Two swinging links carry a toy car's left door, and this piece joins them to it. Datum in mm, door open: floor under the rear axle, x outward, y rearward, z up.

The links come from the inner side. They are 3.8 high about z 97.9 and turn on their own 2 mm studs, which reach 3.3 above and below that height, at (39.2, -35.8) and (39.2, -24.8). They are 3 mm wide, with round ends 4.4 mm across. They swing 60 degrees: with the door open they slant 18 degrees rearward as they run inward from the studs, and with it shut 42 degrees forward.

The door's inner face is at x 40.3. It has a pocket there, open to the rear, from y -48.4 to -45, z 96.9 to 101.7 and x 39.0 to the face. It also has a boss with a 1.6 pilot at y -17, z 98.4. Ribs on the door cover whatever faces it at the studs. Between these ribs the door is hollow from y -38 to -19, and above z 101.3 from y -41 to -19, in both places out to x 43.5. The folding roof passes close to the corner at x 37, z 102.8, behind y -28; keep 1 mm off it.

Expect pulls of 5 N on the door. 300,000 a year.

The links have their studs moulded on, so they can't be threaded through closed holes. The bracket therefore has slots 2.2 mm wide, open toward the door. The studs go in from that side, and the door's ribs shut them in once it is fitted.

It is an ABS block 3.3 mm thick. A window 4.2 mm high lets the links swing with 0.2 mm above and below. The slots stop at z 101.4, which leaves 1.4 mm of roof over the upper studs. A flange 1.2 mm thick stiffens this roof; it reaches 3.2 mm into the door's hollow, above the ribs.

One screw is enough, because the front end hooks in. A tongue 1.2 mm thick slides forward into the door's pocket, and a 6 mm ear at the rear takes the screw, its head sunk to leave 1.3 mm of plastic. Tongue and screw are about 30 mm apart, on either side of both wrists, so a pull on the door doesn't pry the bracket off.

The rear part of the upper inner edge has a 1.4 mm bevel for the folding roof.

The model, in build123d:

```python
"""Left bracket."""

import math
from functools import cache
from build123d import *

WALL = 1.3
DRAFT = 1.0
PLAY = 0.2
SCREW_HOLE_D = 2.2
SCREW_SEAT_D = 4.2
FRONT_SHOULDER, REAR_SHOULDER = (9.6, -40.5), (9.6, -29.5)
LINK_LENGTH = 30
LINK_OPEN = 9
REACH = (LINK_LENGTH * math.cos(math.radians(LINK_OPEN)), LINK_LENGTH * math.sin(math.radians(LINK_OPEN)))
WRISTS = [(x + REACH[0], y + REACH[1]) for x, y in (FRONT_SHOULDER, REAR_SHOULDER)]
LINK_Z = 97.9
LINK_H = 3.8
STUD_D = 2.0
STUD_H = 1.4
FENDER_X = 43.5
HOUSE_X = 40.3
BRACKET_X, BRACKET_Y, BRACKET_Z, WINDOW_Y = (37, HOUSE_X), (-45, -20.8), (94.4, 102.8), -40
BRACKET_SCREW = (-17, 98.4)
BRACKET_EAR_D = 6
BRACKET_BEVEL = 1.4
TONGUE_Z, TONGUE_Y, TONGUE_T = (97, 101.6), -48.2, 1.2
CUT = Mode.SUBTRACT
STANDING = (Align.CENTER, Align.CENTER, Align.MIN)


def each(points, change):
    return [each(p, change) if isinstance(p, list) else change(*p) for p in points]


def box(u0, u1, v0, v1):
    return [(u0, v0), (u1, v0), (u1, v1), (u0, v1)]


def span(middle, width):
    return middle - width / 2, middle + width / 2


def on(axis, at, points):
    """An outline laid across an axis: (y, z) across x, (x, z) across y, (x, y) across z."""
    return each(points, lambda u, v: {"x": (at, u, v), "y": (u, at, v), "z": (u, v, at)}[axis])


def inset(points, by):
    """The outline with every side moved inward."""
    flat = [q for p in points for q in (p if isinstance(p, list) else [p])]
    sides = [Vector(*b) - Vector(*a) for a, b in zip(flat, flat[1:] + flat[:1])]
    way = math.copysign(1, sum(Vector(*a).cross(s).Z for a, s in zip(flat, sides)))
    normals = [Vector(-s.Y, s.X).normalized() * way for s in sides]
    moved = iter(Vector(*p) + (a + b) * (by / (1 + a.dot(b))) for p, a, b in zip(flat, normals[-1:] + normals, normals))
    return each(points, lambda *_: tuple(next(moved))[:2])


def sketch(points):
    """A flat outline in space, of lines and curves."""
    edges, run = [], [points[0]]
    for p in points[1:] + points[:1]:
        run += p if isinstance(p, list) else [p]
        if not isinstance(p, list):
            edges.append(Edge.make_line(*run) if len(run) == 2 else Edge.make_bezier(*run))
            run = [p]
    return Face(Wire(edges))


def lofted(*sections, ruled=True):
    with BuildPart() as feature:
        loft([sketch(s) for s in sections], ruled=ruled)
    return feature.solid()


def pad(axis, points, start, end, draft=DRAFT):
    """An extrusion along an axis, which narrows by its draft toward its end."""
    length = abs(end - start)
    if draft:
        return lofted(on(axis, start, points), on(axis, end, inset(points, length * math.tan(math.radians(draft)))))
    with BuildPart() as feature:
        extrude(sketch(on(axis, start, points)), amount=length, dir=on(axis, (end - start) / length, [(0, 0)])[0])
    return feature.solid()


def peg(axis, centre, d, start, end, draft=DRAFT):
    """A round boss or hole, d across at its start."""
    length = abs(end - start)
    with BuildPart(Plane(on(axis, start, [centre])[0], z_dir=on(axis, end - start, [(0, 0)])[0])) as feature:
        if draft:
            Cone(d / 2, d / 2 - length * math.tan(math.radians(draft)), length, align=STANDING)
        else:
            Cylinder(d / 2, length, align=STANDING)
    return feature.solid()


@cache
def left_bracket():
    (inner, outer), (front, rear), (bottom, top), (y, z) = BRACKET_X, BRACKET_Y, BRACKET_Z, BRACKET_SCREW
    low, high = span(LINK_Z, LINK_H + 2 * PLAY)
    side = [(front, bottom + 0.6), (front + 4, bottom), (rear, bottom), (rear + 0.6, z), (rear, top - 1.5), (rear - 2, top), (front, top)]
    with BuildPart() as bracket:
        # block with its top flange, a pocket, and the window for the links
        add(pad("x", side, outer, inner))
        add(pad("x", box(WINDOW_Y - 0.6, rear - 2, top - 1.2, top), outer, FENDER_X))
        add(pad("x", box(front + 1.2, WINDOW_Y - 1.1, low + 0.4, top - WALL), inner, outer - 1.2, 2), mode=CUT)
        add(pad("x", box(WINDOW_Y, rear - 1, low, high), outer, inner, -0.5), mode=CUT)
        # bevel that clears the folding roof
        add(pad("y", [(inner, top - BRACKET_BEVEL), (inner + BRACKET_BEVEL, top), (inner, top)], rear + 1, WRISTS[1][1] - 3, 0), mode=CUT)
        # slots for the links' studs, open toward the door
        for wrist in WRISTS:
            add([peg("z", wrist, STUD_D + PLAY, bottom - 1, high + STUD_H, 0),
                 pad("x", box(*span(wrist[1], STUD_D + PLAY), bottom - 1, high + STUD_H), wrist[0], outer + 0.01, 0)], mode=CUT)
        # tongue and screw ear
        add(pad("x", box(TONGUE_Y, front + 0.5, *TONGUE_Z), outer, outer - TONGUE_T))
        add([peg("x", BRACKET_SCREW, BRACKET_EAR_D, outer, outer - 2), pad("x", box(rear - 0.4, y, *span(z, BRACKET_EAR_D - 0.2)), outer, outer - 2)])
        add([peg("x", BRACKET_SCREW, SCREW_SEAT_D, outer - WALL, inner, -2), peg("x", BRACKET_SCREW, SCREW_HOLE_D, inner, outer, 0)], mode=CUT)
    return bracket.part


result = left_bracket()
```
